- Upright bracket on the outside of a rail cart's girder. It props the deck's edge, and braces the ledge that a wheel's bearing housing pushes against.
- Datum: the girder web's outer face and the deck's underside.
- Top flange: reaches 60 mm out, 20 mm thick, directly under the deck.
- Side strip: inner face 208 mm out, from the deck down to 143 mm.
- Ledge: top face 410 mm down, reaches 60 mm out.
- 6 mm fillets already run where the web meets the top flange and where it meets the ledge.
- Loads: at most 37 kN upward through the ledge, shared with the web; about 3 kN down at the deck's edge.
- The foot is in plain view, and the cart stands in dusty halls.
- Yearly need: 960.

One plate can do both jobs if it runs the full height from ledge to deck. I cut it by laser from 12 mm S235 and weld it to the web, the ledge and the side strip.

Its foot covers the ledge to the ledge's edge. From there the free edge slopes out to the bottom of the side strip, so there is no material where no load passes. A notch at the top lets the girder's flange through.

The upper inner corner is cut off by 20 mm to clear the finished fillet. The foot's corner, which is in view, loses only 8 mm, small enough to be welded shut.

That leaves 52 mm of foot. If it took the whole 37 kN, the stress would be 37,000/(52 × 12) = 59 MPa. The deck's 3 kN at 208 mm is slight for a root 362 mm high.

CAD program (CadQuery, mm):

```python
"""Gusset. x runs outward from the cart's middle, y up from the bottom of the wheel flanges:
the web's outer face lies at x = 870, the deck's underside at y = 740."""

import cadquery as cq

DECK_W = 2200
DECK_T = 15
DECK_HEIGHT = 740
TREAD_R = 175
FLANGE_R = 190
RAIL_Z = FLANGE_R - TREAD_R  # off its track, the cart stands on its wheel flanges
AXLE_Z = FLANGE_R
DECK_Z = RAIL_Z + DECK_HEIGHT
UNDER_Z = DECK_Z - DECK_T
PLATE_T, RIB_T, HEAVY_T, OVERHANG = 15, 12, 20, 10
SNIPE, CLIP = 20, 8  # corners cut off to clear the 6 mm fillets that are already there; the clips, which lie in view, are welded shut
STRIP_X, STRIP_Z = DECK_W / 2 - OVERHANG - RIB_T, DECK_Z - 158
FLANGE_OUT = 930
WEB_OUT = 870
WEB_TOP = UNDER_Z - HEAVY_T
NOTCH = 125
SEAT_Z = AXLE_Z + NOTCH


def outrigger(*foot):
    """The outline of a plate from the outer web to the side strip, notched for the top flange."""
    return cq.Workplane("XY").polyline([
        *foot,
        (STRIP_X, STRIP_Z),
        (STRIP_X, UNDER_Z),
        (FLANGE_OUT, UNDER_Z),
        (FLANGE_OUT, WEB_TOP),
        (WEB_OUT + SNIPE, WEB_TOP),
        (WEB_OUT, WEB_TOP - SNIPE),
    ]).close()


def clipped_foot(z):
    """The corners of an outrigger's foot that stands on a flange at this height."""
    return (WEB_OUT, z + CLIP), (WEB_OUT + CLIP, z), (FLANGE_OUT, z)


def make_gusset():
    return outrigger(*clipped_foot(SEAT_Z + PLATE_T)).extrude(RIB_T)


result = make_gusset()
```
